Joins the head of a desk figure rigidly to its body and passes the wires between them. Datum: the neck's axis, 35.45 above the surface the body stands on; z up, in mm.

- Body: split lengthwise, with a pocket 16.4 square from z -4.45 to -2.25, its two front corners clipped by 4. Bore 12.4.
- Head: also split, bowed forward by 4.5 degrees about a cross line 7 ahead of the axis at z 0. Along the bowed axis its pocket, 16.4 square, runs from 2.2 to 4.4. Bore 12.4.
- Wires: four of 1.2 and five of 1.0. Both leads arrive with plugs 9.8 and 11.8 wide at their ends.
- The wires must not be cut by edges.
- Load: a 20 N knock, rearward, 46 above the datum.
- It must not be possible to fit it the wrong way round.
- 20 a year.

Both neighbours are split, so the neck can be a spool with a square flange at each end, trapped when the shells close. The flanges are 16 square and 2 thick. Being square, they can't turn further than their play of 0.2 a side lets them, 2 to 3 degrees each. That would still leave the head loose, so both are bedded in silicone, which fills the play and peels off again. The lower one has its front corners clipped to match its pocket, so it fits one way only.

The tube is 12 outside and 7 inside. The wires fill 8.5 of the bore's 38.5 mm². Their plugs don't pass the bore, so a 2 mm slot runs down the whole back and the wires are laid in one at a time. A plainly cut slot would have sharp edges, and the wires are laid in past them, so they are all rounded to 0.3 mm. In the flanges the slot is 3 mm wide, which keeps them clear of the tube's rounded edges. The tube's ends are rounded to 1 mm: inside because the wires bend over them, and outside so that the slot's rounding runs on round the ends without a corner.

The bow is a short bend between the flanges, so neither shell needs a slanted pocket. At the lower flange the knock makes 20 x 49 = 980 N mm, and the slotted tube sees about 8 MPa. Printed resin bears that easily. It is built upright in white and needs no paint, since the shells hide nearly all of it.

The model, in CadQuery:

```python
"""Neck."""

import cadquery as cq

EDGE_R = 0.3  # on the flanges' edges and the slot's, past which the wires are laid in
NECK_D, NECK_BORE, FLANGE_W, FLANGE_T, FLANGE_R = 12, 7, 16, 2, 2
NECK_SLOT_W, FLANGE_SLOT_W, FLANGE_KEY = 2, 3, 4  # the leads are laid in through a slot in its back, wider in the flanges to clear the tube's rounded edges; the lower flange's front corners are clipped, so that it fits one way
COLLAR_LIP = 1.6
NECK_BEND_Z, NECK_BEND_R, NOD = 35.45, 7, 4.5  # the height is over the surface that the body stands on; the head nods forward
LOWER_FLANGE_Z, UPPER_FLANGE_Z = 31, 2.4  # over the surface that the body stands on; along the bowed axis from the end of the bend


def flange(keyed):
    """A flange of the neck."""
    body = cq.Workplane().box(FLANGE_W, FLANGE_W, FLANGE_T, centered=(True, True, False))
    if keyed:
        body = body.edges("|Z").edges("<Y").chamfer(FLANGE_KEY)
    body = body.edges("|Z").fillet(FLANGE_R)
    # the flange's part of the slot
    body = body.cut(cq.Workplane().box(FLANGE_SLOT_W, FLANGE_W, FLANGE_T, centered=(True, False, False)))
    body = body.edges("|Z").filter(lambda e: abs(e.Center().x) < FLANGE_SLOT_W).fillet(FLANGE_R / 2)
    body = body.faces("|Z").edges().fillet(EDGE_R)
    return body.cut(cq.Workplane().circle(NECK_BORE / 2 + 1.5).extrude(FLANGE_T))


NECK_TURN = (0, -NECK_BEND_R, 0), (1, -NECK_BEND_R, 0), NOD

lower = LOWER_FLANGE_Z - NECK_BEND_Z
tube = cq.Sketch().circle(NECK_D / 2).circle(NECK_BORE / 2, mode="s")
bend = cq.Workplane().placeSketch(tube).revolve(NOD, (0, -NECK_BEND_R, 0), (1, -NECK_BEND_R, 0))
top = cq.Workplane().placeSketch(tube).extrude(UPPER_FLANGE_Z + FLANGE_T + COLLAR_LIP).rotate(*NECK_TURN)
neck = (
    cq.Workplane()
    .placeSketch(tube)
    .extrude(lower - COLLAR_LIP)
    .union(bend)
    .union(top)
    .faces("<Z or >Z")
    .edges()
    .fillet(1)  # the wires bend over the inner edges; the outer ones let the slot's rounding run on without a corner
    .cut(cq.Workplane().box(NECK_SLOT_W, FLANGE_W, 2 * FLANGE_W, centered=(True, False, True)))
    .faces("|X")
    .edges()
    .fillet(EDGE_R)  # all round both sides of the slot
    .union(flange(True).translate((0, 0, lower)))
    .union(flange(False).translate((0, 0, UPPER_FLANGE_Z)).rotate(*NECK_TURN))
)

result = neck
```
